- Job: the running surface of the lowest of three rollers in a multi-wire saw. It guides every turn of a 0.2 mm diamond wire on its way back to the cutting web.
- Datum: the roller's axis and mid-length.
- Core: a steel seat of 130 mm diameter from -202 to +202 mm, between two steel lands of 151 mm. The roller is laid down on these lands, so nothing may stand above them.
- Upper rollers: 319 grooves each, 1.25 mm apart, one exactly at mid-length. The wire must cross the web square to the axis and move on one groove per turn.
- The wire's centre runs at a radius of 74.6 mm, as on the upper rollers.
- Load: up to 318 turns at 30 N, each wrapped 107° round the underside, at 2,985 rpm in both directions.
- Wetted by water-based coolant with abrasive swarf; recut when worn, together with the other rollers.
- 40 a year.

The wire must grip without being worn by a hard groove, and the surface must be recut many times. Cast polyurethane does both. It is poured oversize on the core, then trued and grooved with the roller turning on its own cones, so the grooves run true to the axis.

The outside is 150 mm, half a millimetre below the lands in radius. The vees are 0.5 mm deep at 1.25 mm pitch and so open at 103°. A 0.2 mm wire lies wholly below the crests. Under the grooves 9.5 mm of material remains for recutting.

There are 318 grooves, one fewer than above, and they lie half a pitch off the upper ones. Each return turn then sits midway between two turns of the web. The sideways step is shared by the two slanting spans, and the web itself stays square. Plain strips of 3.25 mm finish the ends.

CAD program (FreeCAD, mm):

```python
"""Lower roller sleeve."""

import FreeCAD as App
import Part
from FreeCAD import Vector

ROLLER_D = 150
CORE_D = 130
SLEEVE_HALF = 202
GROOVE_PITCH = 1.25
GROOVE_DEPTH = 0.5
GROOVES = 319


def turned(*profile):
    """Revolves a closed outline of (diameter, z) about z."""
    points = [Vector(d / 2, 0, z) for d, z in profile]
    section = Part.Face(Part.makePolygon(points + points[:1]))
    return section.revolve(Vector(0, 0, 0), Vector(0, 0, 1), 360)


def roller_sleeve(grooves):
    """Cast onto the primed core; then trued and grooved with the roller on its own cones, the grooves counted from the core's rear face, which lies at z = 220."""
    middles = [(k - (grooves - 1) / 2) * GROOVE_PITCH for k in range(grooves)]
    vees = [(ROLLER_D, -grooves * GROOVE_PITCH / 2)]
    for z in middles:
        vees += [(ROLLER_D - 2 * GROOVE_DEPTH, z), (ROLLER_D, z + GROOVE_PITCH / 2)]
    return turned((CORE_D, -SLEEVE_HALF), (ROLLER_D, -SLEEVE_HALF), *vees, (ROLLER_D, SLEEVE_HALF), (CORE_D, SLEEVE_HALF))


def make_lower_roller_sleeve():
    """Its grooves lie half a pitch on, so that the wire advances under the web and crosses the block square."""
    return roller_sleeve(GROOVES - 1)


result = make_lower_roller_sleeve()
Part.show(result)
```
